Housing for a small gear drive in a toy's control unit; 100,000 a year.

- Datum: output axis, z = 0 at the motor's face.
- Plate closing it at z = 1.1: pegs 1.8 x 2.5 mm at (11.17, −2.40) and (−5.23, 8.34); holes of 2.2 mm at (8.77, −4.81) and (−2.83, 10.75).
- Fixed pin, 1.5 mm, at (5.94, 5.94), z 0.6 to 16.6.
- Gears on both axes: up to 13.7 mm across, z 1.3 to 7.7; on the fixed pin a 5.3 mm pinion goes on to 14.3. Output wheel: 13.6 mm, to 14.4.
- Motor pinion: 3.5 mm, at (−7.8, 0), to z = 2.9.
- Hub: flange 12.8 mm, z 14.4 to 15.4; then 11.8 mm, turning and leaving outward.
- The unit's floor is at y = −7.05. Its wall, z 17.9 to 19.5, has an arch of 15.1 mm.
- Torque: up to 0.3 N m. Greased gears.

The largest gear reaches 6.85 mm from the axis and the floor is at 7.05 mm, so no wall fits between them. The case is therefore open below, with windows under the wheels and the hub's flange, and the unit's floor closes it.

Elsewhere walls of 1.2 mm follow the gears: a wide tray round both axes, then a narrower tower round the output wheel and its pinion. A 15 mm nose fills the arch. A bore through it, 11.94 mm wide and 4 mm long, is the hub's bearing; greased ABS suits the slow turning.

The fixed pin is pressed into a blind seat. One peg enters a round hole with 0.2 mm of play. The other enters a slot that points at the pin and sets the angle, so pegs and pin go in together however the mouldings shrink. Two pilot holes, 6 mm deep, take thread-forming screws.

All this opens toward the motor, so one core forms the inside without slides.

The part in FreeCAD (millimetres):

```python
"""Gear case. Open below, where the chassis closes it; its nose fills the arch in the control block's side."""

import FreeCAD as App
import Part
from FreeCAD import Vector
from math import radians, tan

PITCH = 16  # stud pitch of large building blocks
GAP = 0.2  # between neighbouring blocks
DRAFT = 0.6
SHUT_DRAFT = 3  # of steps and notches, beside which the mould's halves shut on each other
PILOT = 1.6
PILOT_L = 6
BOSS_D = 4.2
MOTOR_SHAFT_L = 2.9
MOTOR_OFF, CENTRES, LAY_ANGLE = 7.8, 8.4, 45  # to the motor, on -x, and to the lay pin
STAGES = [(MOTOR_OFF, 0.3, (9, 0.3, 3.5), (43, -0.55, 13.25)),
          (CENTRES, 0.4, (10, 0.3, 5), (32, -0.5, 13.4)),
          (CENTRES, 0.4, (9, 0.3, 4.65), (33, -0.5, 13.7)),
          (CENTRES, 0.4, (10, 0.3, 5), (32, -0.5, 13.4)),
          (CENTRES, 0.5, (8, 0.4, 5.3), (25, -0.25, 13.6))]
WHEEL_WS = (1, 1, 1.2, 2.6)
CLUTCH_W = 6
END_PLAY, FACE_GAP = 0.1, 0.2  # between hubs, and between faces that pass each other
LAY_PIN_D = 1.5
LAY_PIN_L = 16
PIN_PRESS = 0.02
PIN_LEAD = 0.2
LAY_PIN_Z = 0.6
MOUNT_T = 1.1
WHEEL_ZS = [MOUNT_T + FACE_GAP + sum(w + FACE_GAP for w in WHEEL_WS[:k]) for k in range(5)]
COLLAR_Z = WHEEL_ZS[-1]
CLUTCH_LIFT = 0.5
CLUTCH_Z = COLLAR_Z + CLUTCH_LIFT
FLANGE_Z = CLUTCH_Z + CLUTCH_W
FLANGE_D = 12.8
FLANGE_T = 1
STUB_D = 11.8
STUB_PLAY = 0.14
STUB_Z = FLANGE_Z + FLANGE_T
CHAMBER_R, CHAMBER_WALL, PINION_ROOM = 7.2, 1.2, 0.5
TRAY_Z, CHAMBER_Z = COLLAR_Z + END_PLAY, STUB_Z + END_PLAY  # ceilings over the fast gears and over the hub's flange
CASE_Z, NOSE_Z, NOSE_D = 17.7, 19.5, 15
EAR_R, EAR_SCREW, EAR_PEG = 9.6, -1.4, 2  # across and along the line from the hub to the lay pin, from its middle
PEG_D = 1.8
PEG_PLAY, SLOT_PLAY, SLOT_TRAVEL = 0.2, 0.1, 0.4  # of a peg or dowel in its round hole; of the other one across and along its slot
CASE_FLAT, CASE_GAP, FOOT_W = 7.05, 8, 15.4  # from the axis down to the chassis floor, which closes this gap under the wheels; width of the case there
CONTROL = 4 * PITCH - GAP
SHUT_SLOPE = tan(radians(SHUT_DRAFT))


def oblong(w, l, y=0):
    """A rectangle about (0, y)."""
    def outline(inset, z):
        dx, dy = w / 2 - inset, l / 2 - inset
        return Part.makePolygon([Vector(-dx, y - dy, z), Vector(dx, y - dy, z), Vector(dx, y + dy, z),
                                 Vector(-dx, y + dy, z), Vector(-dx, y - dy, z)])
    return outline


def arch(w, below, flare=0):
    """Round at the top, about the origin, and square at the bottom, where each side stands out by flare. The bottom edge takes no inset."""
    def outline(inset, z):
        r = w / 2 - inset
        left, right = Vector(-r, 0, z), Vector(r, 0, z)
        low_left, low_right = Vector(-r - flare, -below, z), Vector(r + flare, -below, z)
        return Part.Wire([Part.LineSegment(left, low_left).toShape(),
                          Part.LineSegment(low_left, low_right).toShape(),
                          Part.LineSegment(low_right, right).toShape(),
                          Part.Arc(right, Vector(0, r, z), left).toShape()])
    return outline


def link(a, b, w):
    """A slot of width w, with its ends round a and b."""
    def outline(inset, z):
        r, up = w / 2 - inset, Vector(0, 0, z)
        along = (b - a).normalize() * r
        across = Vector(-along.y, along.x, 0)
        a1, a2 = a + across + up, a - across + up
        b1, b2 = b - across + up, b + across + up
        return Part.Wire([Part.Arc(a1, a - along + up, a2).toShape(),
                          Part.LineSegment(a2, b1).toShape(),
                          Part.Arc(b1, b + along + up, b2).toShape(),
                          Part.LineSegment(b2, a1).toShape()])
    return outline


def drafted(outline, z0, z1, lean=DRAFT):
    """The outline at z0, drawn to z1 and narrowing on the way."""
    inset = abs(z1 - z0) * tan(radians(lean))
    return Part.makeLoft([outline(0, z0), outline(inset, z1)], True, True)


def rod(d, z0, z1, lean=DRAFT, at=Vector(0, 0, 0)):
    """Diameter d at z0, narrowing toward z1."""
    base = at + Vector(0, 0, z0)
    if not lean:
        return Part.makeCylinder(d / 2, z1 - z0, base)
    return Part.makeCone(d / 2, d / 2 - (z1 - z0) * tan(radians(lean)), z1 - z0, base)


def mouth(d, z, size, at=Vector(0, 0, 0)):
    """The lead-in of a bore that runs up from z."""
    return Part.makeCone(d / 2 + size, d / 2 - size, 2 * size, at + Vector(0, 0, z))


def pin_hole(d, z0, z1, at, lean=0):
    """A hole with a lead-in at z0."""
    return [rod(d, z0, z1, lean, at), mouth(d, z0, PIN_LEAD, at)]


HUB = Vector(0, 0, 0)
LAY_TURN = App.Rotation(Vector(0, 0, 1), LAY_ANGLE)
LAY, MOTOR_AT = LAY_TURN.multVec(Vector(CENTRES, 0, 0)), Vector(-MOTOR_OFF, 0, 0)


def beside_line(along):
    """Two places across the line from the hub to the lay pin, opposite each other about its middle."""
    return [LAY_TURN.multVec(Vector(CENTRES / 2 + side * along, -side * EAR_R, 0)) for side in (1, -1)]


EARS, PEGS = beside_line(EAR_SCREW), beside_line(EAR_PEG)


def tray_plan(wall=0):
    """Round the wheels on both pins."""
    return link(HUB, LAY, 2 * (CHAMBER_R + wall))


def tower(z0, z1, wall=0):
    """Round the clutch wheel and its pinion."""
    return [rod(2 * (CHAMBER_R - 0.1 + wall), z0, z1),
            drafted(link(HUB, LAY, STAGES[-1][2][2] + 2 * (PINION_ROOM + wall)), z0, z1)]


def bay_plan(wall=0):
    """Round the motor's pinion."""
    return link(HUB, MOTOR_AT, STAGES[0][2][2] + 2 * (PINION_ROOM + wall))


def ear_plans():
    return [link(ear, peg, BOSS_D + 0.2) for ear, peg in zip(EARS, PEGS)]


def below_floor():
    """All that lies under the chassis floor, which a drive's underside leaves by its draft."""
    return drafted(oblong(CONTROL, PITCH, -CASE_FLAT - PITCH / 2), MOUNT_T, NOSE_Z, -DRAFT)


def case_windows():
    """The gaps in the gear case's underside, under the wheels and under the hub's flange; each widens toward the open face."""
    ledge = FLANGE_Z + FACE_GAP
    return [drafted(oblong(w, 4, -CASE_FLAT), top, MOUNT_T, -SHUT_DRAFT)
            for w, top in ((CASE_GAP, ledge), (CASE_GAP / 2, CHAMBER_Z))]


def peg_holes(places, d, z0, z1):
    """For two pegs of diameter d, with lead-ins at z0: a round hole, and a slot that points at the lay pin. So the pegs and that pin go in together however the mouldings shrink."""
    hole, slot = places
    half = (LAY - slot).normalize() * (SLOT_TRAVEL / 2)
    return pin_hole(d + PEG_PLAY, z0, z1, hole, DRAFT) + [
        drafted(link(slot - half, slot + half, d + SLOT_PLAY), z0, z1),
        drafted(link(slot - half, slot + half, d + SLOT_PLAY + 2 * PIN_LEAD), z0, z0 + 2 * PIN_LEAD, 45)]


def tower_room(nose):
    """The room of the output stage and the hub's front bearing."""
    ledge = FLANGE_Z + FACE_GAP
    return tower(TRAY_Z, ledge) + [
        rod(FLANGE_D + 0.5, ledge, CHAMBER_Z),
        rod(STUB_D + STUB_PLAY, CHAMBER_Z, nose),
        mouth(STUB_D + STUB_PLAY, CHAMBER_Z, 0.1)]


roof, bay = TRAY_Z + CHAMBER_WALL, MOTOR_SHAFT_L + PINION_ROOM

# Outside
body = drafted(tray_plan(CHAMBER_WALL), MOUNT_T, roof)
others = [drafted(outline, MOUNT_T, roof) for outline in ear_plans()]
others.append(drafted(bay_plan(CHAMBER_WALL), MOUNT_T, bay + CHAMBER_WALL))
others += tower(roof, CASE_Z, CHAMBER_WALL)
others.append(drafted(oblong(FOOT_W, 2 * CASE_FLAT, -CASE_FLAT), MOUNT_T, CASE_Z))
others.append(drafted(arch(NOSE_D, 2 * CASE_FLAT, flare=-2 * CASE_FLAT * SHUT_SLOPE), CASE_Z, NOSE_Z))
body = body.multiFuse(others).removeSplitter()
body = body.cut(below_floor())

# Rooms inside
rooms = [drafted(tray_plan(), MOUNT_T, TRAY_Z), drafted(bay_plan(), MOUNT_T, bay)]
rooms += case_windows() + tower_room(NOSE_Z)
for room in rooms:
    body = body.cut(room)
body = body.removeSplitter()

# Seat of the lay pin
body = body.fuse(rod(LAY_PIN_D + 1.3, FLANGE_Z, FLANGE_Z + FACE_GAP, 0, LAY))
holes = pin_hole(LAY_PIN_D - PIN_PRESS, FLANGE_Z, LAY_PIN_Z + LAY_PIN_L, LAY)

# Screws and pegs
for ear in EARS:
    holes += pin_hole(PILOT + 0.05, MOUNT_T, MOUNT_T + PILOT_L, ear, DRAFT)
holes += peg_holes(PEGS, PEG_D, MOUNT_T, MOUNT_T + PILOT_L)
for hole in holes:
    body = body.cut(hole)

result = body.removeSplitter()
Part.show(result)
```
